Two taper roller bearings carry a sprocket's shaft. This part keeps their inner rings apart, and its length sets the bearings' end play.

- Shaft: 50 mm. The inner rings' facing ends are nominally 100 mm apart; tolerances can shift that by up to 1.4 mm.
- The rings' end faces reach from 50 to about 55 mm diameter. Within the housing there is room up to 65 mm.
- A shaft nut clamps rings and spacer with about 25 kN.
- The finished end play is 0.05 mm, on each shaft separately.
- Semi-fluid grease leaves a 4 mm cross hole in the shaft, midway between the rings. It must get through to the housing whatever way round the part sits.
- 40 a year.

No fixed length can give 0.05 mm of play against a scatter of 1.4 mm. So each spacer is left 1.5 mm too long, the bearings are clamped on it once and their play is measured, and then it is faced to suit. At 40 a year that costs little time.

It is turned from S355 tube, 56 mm outside with a 50.2 mm bore, which slides over the shaft. Small chamfers leave end faces from about 51 to 55 mm, matching the rings. There 25 kN makes roughly 79 MPa, so plain steel is enough.

Inside, at mid-length, a groove 5 mm wide and 0.9 mm deep meets the shaft's hole at any angle, and a 4 mm cross hole leads the grease out. Under the groove 2 mm of wall remain. It lies in grease and needs no coating.

The part in FreeCAD (millimetres):

```python
"""Drive spacer, drawn as fitted, at its nominal 100 mm. It is first turned 101.5 mm long, then faced to suit its bearings."""

import FreeCAD as App
import Part
from FreeCAD import Vector

SPACER_PLAY = 0.2
DRIVE_BEARING = (50, 80, 20, 20, 15.5)
DRIVE_CUPS = [(-73, 1), (-173, -1)]  # back to back: where each cup's back lies, and the way it opens
DRIVE_SPACER_D, DRIVE_SPACER_L = 56, DRIVE_CUPS[0][0] - DRIVE_CUPS[1][0]
GREASE_HOLE_D, GREASE_GROOVE_W, GREASE_GROOVE_DEPTH = 4, 5, 0.9  # the groove meets the shaft's cross hole at any angle


def bush(outer_d, bore, length, edge=0):
    ring = Part.makeCylinder(outer_d / 2, length).cut(Part.makeCylinder(bore / 2, length))
    if edge:
        ring = ring.makeChamfer(edge, [e for e in ring.Edges if isinstance(e.Curve, Part.Circle)])
    return ring


outer_d = DRIVE_SPACER_D
shaft_d = DRIVE_BEARING[0]
length = DRIVE_SPACER_L

spacer = bush(outer_d, shaft_d + SPACER_PLAY, length, 0.5)
groove = Part.makeCylinder(
    (shaft_d + SPACER_PLAY) / 2 + GREASE_GROOVE_DEPTH,
    GREASE_GROOVE_W,
    Vector(0, 0, (length - GREASE_GROOVE_W) / 2),
)
spacer = spacer.cut(groove)
grease_hole = Part.makeCylinder(GREASE_HOLE_D / 2, 2 * outer_d, Vector(-outer_d, 0, length / 2), Vector(1, 0, 0))
spacer = spacer.cut(grease_hole)

result = spacer
Part.show(result)
```
